A pump's two air rooms are filled and vented in turn by a slide on a lapped ceramic plate. A spool carries the slide up and down. Datum: the plate's face at its middle port.
- Ports: three slots, each 10 mm across and 4 mm high, at −8, 0 and +8 mm. The outer two lead to the air rooms, the middle one to exhaust.
- The slide's centre moves between −4 and +4 mm. At each end it must join one room to exhaust and leave the other open to the supply air around it.
- There must be no position in which a room is shut off.
- Spool axis: 21.75 mm above the plate. It drives through a groove 4 mm wide, 14 mm in diameter, between 25.7 mm collars.
- The slide works in a window 25.4 mm wide and 33.4 mm high at the plate, narrowing 1° a side away from it.
- Supply 2 to 8.3 bar, unlubricated; the spool pushes with at least 97 N at 2 bar.
- 4,000 a year.

To join two ports 8 mm apart and 4 mm high, the hollow in the slide must be 12 mm long. I make it 18 × 12 mm, inside a block of 25 × 19 mm. The lands at its ends are 3.5 mm, 0.5 mm less than a port, so a room is always open to supply or exhaust. For that half millimetre it is open to both, which costs a little air at each change.

Supply air holds the slide down, so it needs no spring. At 2 bar the force is at most 475 mm² × 0.2 = 95 N. With friction of 0.2 the spool needs about 19 N of its 97 N, and both grow together with pressure.

A fork 22 mm wide rises to the spool's axis and straddles the 14 mm groove with clearance, so the slide can settle flat on the plate as it wears.

Acetal slides dry on ceramic. The part is injection moulded, with the hollow drawn from below and the fork from above.

The part in FreeCAD (millimetres):

```python
"""Shuttle."""

import math

import FreeCAD as App
import Part
from FreeCAD import Vector

DRAFT = 1.5
FACE_Y = -19
GASKET_GAP = 1.25
VALVE_FACE = FACE_Y - GASKET_GAP
BARREL_Y = -46
CERAMIC = (40, 36, 4)
WINDOW = (25, 33)
SHUTTLE, SHUTTLE_WALL, TONGUE_T, FORK_W = (WINDOW[0], 19, 6), 3.5, 3.8, 22
STEM_D = 14


def oblong(w, h, r, z):
    x, y = w / 2 - r, h / 2 - r
    centres = [(x, y), (-x, y), (-x, -y), (x, -y)]
    arcs = [
        Part.makeCircle(r, Vector(cx, cy, z), Vector(0, 0, 1), 90 * i, 90 * (i + 1))
        for i, (cx, cy) in enumerate(centres)
    ]
    edges = []
    for arc, following in zip(arcs, arcs[1:] + arcs[:1]):
        edges += [arc, Part.makeLine(arc.Vertexes[-1].Point, following.Vertexes[0].Point)]
    return Part.Wire(edges)


def drafted(z, w, h, r, depth, angle=DRAFT):
    """Extrudes an oblong from a height, narrowing by the angle."""
    inset = depth * math.tan(math.radians(angle))
    top = oblong(w - 2 * inset, h - 2 * inset, r - inset, z + depth)
    return Part.makeLoft([oblong(w, h, r, z), top], True, True)


# A hollow slide that joins two ports; its fork stands in the spool's yoke
w, length, h = SHUTTLE
axis = VALVE_FACE - CERAMIC[2] - BARREL_Y
stem = Part.makeCylinder(
    STEM_D / 2 + 1.1, 2 * length, Vector(0, -length, axis + 0.5), Vector(0, 1, 0)
)

result = (
    drafted(h - 1, FORK_W, TONGUE_T, 1, axis - h + 1, 0.5)
    .cut(stem)
    .fuse(drafted(0, w, length, 2, h))
    .cut(drafted(0, w - 2 * SHUTTLE_WALL, length - 2 * SHUTTLE_WALL, 2, h - 2.5))
    .removeSplitter()
)
Part.show(result)
```
